- Holds the fixed end of an extension spring under the base of a small cart.
- Datum: the underside of the base, a 10 mm acrylic plate with a 4.5 mm hole for the part's screw.
- The screw is an M4 bolt from above that reaches 5.2 mm below the base.
- The spring, of 0.67 N/mm, ends in a hook of 1.8 mm wire, 18.4 mm wide inside. Its centre line must lie 17 mm below the base.
- Pull: 7 to 41 N in use, 45 N at one end stop and 2.8 N at the other, almost parallel to the base. The spring slopes up from the hook by 2 to 9° as the cart's top tilts.
- The spring is hooked on and off by hand, and must not slip off when slack.
- Room: a caster's top plate, 9 mm below the base, begins 5.5 mm from the screw's axis.
- Twenty a year, used indoors.

The pull acts 17 mm below the plate, so the part is a short post with a wide foot. It is turned from 303 stainless, which cuts freely and needs no coating where the hook rubs.

The foot is 14 mm across and 3 mm thick. Tilting about its edge, 45 N x 17 mm / 7 mm asks for 110 N of screw tension, easy for an M4. It ends above the caster plate; only the 8 mm stem passes beside that plate, with 1.5 mm to spare.

A groove 2.5 mm wide with a 4 mm core takes the 1.8 mm wire and leaves it free to tip. The 1.5 mm head beyond it stands 2 mm out from the core, so it holds the hook up to 2 mm of slack; beyond that, the 18.4 mm hook drops over the 8 mm head. With both ends hooked on, the spring never gets there: at its least pull it is still stretched by 2.8 / 0.67 = 4 mm. With its other end free it would fall off, so the part as drawn misses the brief. The head must grow to 5 mm thick and take a 2 mm cross hole for a spring clip, pushed in by hand at right angles to the spring once the hook is on; at 25 mm long, the clip stops the 18.4 mm hook from dropping. Until then, this end is hooked on last and taken off first. Just below the foot, the stem round its threaded hole sees 45 x 14 / 47 mm³ = 13 MPa.

The M4 thread is blind and 8 mm deep, so the bolt cannot bottom.

The model, in CadQuery:

```python
"""Spring anchor, drawn upside down: z = 0 is the foot's face against the base's underside, and z points down from there."""

from math import radians, tan
import cadquery as cq

LEAD = 0.4  # chamfer on the head's rim
ANCHOR_FOOT_D = 14
ANCHOR_FOOT_T = 3
ANCHOR_D = 8
ANCHOR_NECK_D, ANCHOR_NECK_L, ANCHOR_HEAD_T, ANCHOR_TAP = 4, 2.5, 1.5, 8
ANCHOR_DROP = 17  # from the base to the middle of the neck
DRILL_POINT = 118


def blind_hole(d, depth):
    """A drilled blind hole down from z = 0."""
    r = d / 2
    tip = r / tan(radians(DRILL_POINT / 2))
    return (
        cq.Workplane("XZ")
        .polyline([(0, 0), (r, 0), (r, -depth), (0, -depth - tip)])
        .close()
        .revolve(360, (0, 0), (0, 1))
    )


anchor = (
    cq.Workplane("XY")
    .circle(ANCHOR_FOOT_D / 2)
    .extrude(ANCHOR_FOOT_T)
    .faces(">Z")
    .workplane()
    .circle(ANCHOR_D / 2)
    .extrude(ANCHOR_DROP - ANCHOR_NECK_L / 2 - ANCHOR_FOOT_T)
    .faces(">Z")
    .workplane()
    .circle(ANCHOR_NECK_D / 2)
    .extrude(ANCHOR_NECK_L)
    .faces(">Z")
    .workplane()
    .circle(ANCHOR_D / 2)
    .extrude(ANCHOR_HEAD_T)
    .faces(">Z")
    .edges()
    .chamfer(LEAD)
    .cut(blind_hole(4, ANCHOR_TAP).rotate((0, 0, 0), (1, 0, 0), 180))
)

result = anchor
```
